Each wheel of a palm-sized stunt car needs its own shaft, joined for good to a gear inside and a rim outside. Distances run outward from the car's centre plane.

- Inner bearing: 2.2 mm bore, from 10.5 to 12.85 mm.
- Gear: 2.97 mm bore, from 13 to 16.45 mm, fitted from the inner end.
- Gear cover: inner face at 17.5 mm, its 3.2 mm bore opening to 3.7 mm there. The outer bearing, 3.2 mm, runs from 24.1 to 27.1 mm.
- Rim: 2.97 mm bore from 27.6 mm to a shoulder at 37.6 mm.
- Loads: 60 N upward at 33.5 mm; 60 N inward, 17.2 mm below the axis or above it; both at once in a tumble, 1.4 N m in all; 70 N outward pull, which must not draw the shaft out; up to 21 mN m of drive, at stall; 1,000 rpm running.
- Quantity: 800,000 a year.

A tumble governs: a knock above the axis and the upward load bend the shaft the same way. At the outer bearing's end, 27.1 mm out, they make 60 N x 17.2 mm + 60 N x 6.4 mm = 1.42 N m. On a 3 mm shaft that is 534 MPa, so plain soft steel would bend; I use a boron bolt steel, hardened and tempered to a yield point of at least 750 MPa.

At 800,000 a year it is cold headed. One blow extrudes the 2 mm inner journal and the next upsets a collar, with no bar turned away. Knurls rolled on the two 3 mm seats carry the torque into gear and rim.

The collar is 4.6 mm across and 0.9 mm thick. Its inner face stops the gear at 16.45 mm. Its outer face lies 0.15 mm from the cover and cannot pass the bore, so it takes the 70 N pull at about 12 MPa.

A short cone joins journal to seat. The gear slides freely over the thin end and is centred before it starts to press. Both ends are chamfered 0.3 mm, and the length is 27.4 mm.

CAD program (build123d, mm):

```python
"""Wheel shaft."""

import functools
from build123d import *

COVER_Y = 17.5
END_FLOAT = 0.15
SHAFT_D = 3
JOURNAL_D = 2
SHAFT_Y = (10.2, 37.6)
COLLAR_D, COLLAR_T = 4.6, 0.9
GEAR_HUB_Y = 13


def shaft_profile():
    """r, z from the inner end; the knurls under the gear and under the rim are not drawn."""
    r, length, collar = SHAFT_D / 2, SHAFT_Y[1] - SHAFT_Y[0], COVER_Y - END_FLOAT - SHAFT_Y[0]
    journal, step = JOURNAL_D / 2, GEAR_HUB_Y - SHAFT_Y[0]
    return [(0, 0), (journal - 0.3, 0), (journal, 0.3), (journal, step), (r, step + 0.8), (r, collar - COLLAR_T), (COLLAR_D / 2, collar - COLLAR_T), (COLLAR_D / 2, collar), (r, collar),
            (r, length - 0.3), (r - 0.3, length), (0, length)]


@functools.cache
def make_wheel_shaft():
    with BuildPart() as shaft:
        with BuildSketch(Plane.XZ):
            Polygon(*shaft_profile(), align=None)
        revolve(axis=Axis.Z)
    return shaft.part


result = make_wheel_shaft()
```
